The table of a bench mill is pushed by a screw. This part joins the screw's bearing support and motor mount to the two profiles that carry the table's rails. Datum: the profiles' underside, x from the centre line, y to the rear from the base's middle.

- Profiles: 30 mm wide at x ±90, with an 8 mm slot below and 4 mm pin holes at x ±78.4, y 118.
- Bearing support: M5 screws at x ±23, y 68 and 81; 4 mm pin holes at x ±16, y 74.5.
- Motor mount: M5 screws at x ±13, y 163 and 180; 4 mm pin holes at x ±22, y 171.5.
- Screw thrust: 1,400 N continuous and 2,800 N peak, either way, 42 mm above the datum.
- The bench is 7 mm below the datum.
- Support and motor must stay in line.
- Oil and chips; 200 a year.

Only 7 mm of height is free, so stiffness has to come from the material. Steel is three times as stiff as aluminium, and 6.35 mm plate gives M5 threads more than a full diameter of grip.

The plate is 210 mm wide, to the profiles' outer edges, and runs from y 46 to 190. Four M5 screws per profile go in from below. They are countersunk, because heads would touch the bench.

Pins take the thrust, so the line doesn't depend on friction. At the 2,800 N peak each of the two profile pins carries 1,400 N, which is 1,400 / 12.6 = 111 MPa in shear. The support has two pins of its own, and two more keep the motor mount in line.

The outline is laser cut. All threads and pin holes are then made in one clamping on the mill, since their relative position sets the alignment. Zinc plating protects the steel, with the fits masked.

CAD program (CadQuery, mm):

```python
"""Floor plate."""

import cadquery as cq

CLEARANCE = {3: 3.4, 4: 4.5, 5: 5.5, 6: 6.6, 8: 9.0}
SUNK_HEAD = 2.24  # ISO 10642 head, in diameters
DOWEL_D = 4
PRESS = -0.02
PLATE = 6.35
SUPPORT_PITCH = 46
FIXED_L = 25
FIXED_ROWS = 13
BRACKET_PITCH = 26
BRACKET_ROWS = (-14, -31)
MOUNT_DOWELS = 44
SUPPORT_DOWELS = 32
Y_RAIL_X = 90
FLOOR_W, FLOOR_Y, FLOOR_ROWS = 210, (46, 190), (58, 98, 138, 178)
FLOOR_DOWEL_OFFSET = 11.6
FLOOR_DOWEL_Y = 118
Y_SHOULDER = 62
Y_MOTOR_Y = 149


def both(half, middle=0):
    return (middle - half, middle + half)


def spots(xs, ys):
    """Every combination of the given coordinates."""
    return [(x, y) for x in xs for y in ys]


FIXED_ROW_Z, MOUNT_DOWEL_ROW = both(FIXED_ROWS / 2, -FIXED_L / 2), sum(BRACKET_ROWS) / 2

profiles = spots(both(Y_RAIL_X), FLOOR_ROWS)
support = spots(both(SUPPORT_PITCH / 2), [Y_SHOULDER - z for z in FIXED_ROW_Z])
mount = spots(both(BRACKET_PITCH / 2), [Y_MOTOR_Y - z for z in BRACKET_ROWS])
profile_dowels = spots(both(Y_RAIL_X - FLOOR_DOWEL_OFFSET), [FLOOR_DOWEL_Y])
support_dowels = spots(both(SUPPORT_DOWELS / 2), [Y_SHOULDER + FIXED_L / 2])
mount_dowels = spots(both(MOUNT_DOWELS / 2), [Y_MOTOR_Y - MOUNT_DOWEL_ROW])

top = cq.Workplane("XY")
underside = cq.Workplane(cq.Plane(origin=(0, 0, -PLATE), xDir=(-1, 0, 0), normal=(0, 0, -1)))

plate = (
    cq.Workplane("XY", origin=(0, sum(FLOOR_Y) / 2, -PLATE))
    .box(FLOOR_W, FLOOR_Y[1] - FLOOR_Y[0], PLATE, centered=(True, True, False))
    .edges("|Z")
    .fillet(2)
)

# Countersunk from below
plate = (
    plate.copyWorkplane(underside)
    .pushPoints(profiles)
    .cskHole(CLEARANCE[5], SUNK_HEAD * 5, 90)
)

# Tapped M5
plate = plate.copyWorkplane(top).pushPoints(support + mount).hole(5)

# Reamed for dowels, with a small lead-in
plate = (
    plate.copyWorkplane(top)
    .pushPoints(profile_dowels + support_dowels + mount_dowels)
    .cskHole(DOWEL_D + PRESS, DOWEL_D + 0.6, 90)
)

result = plate
```
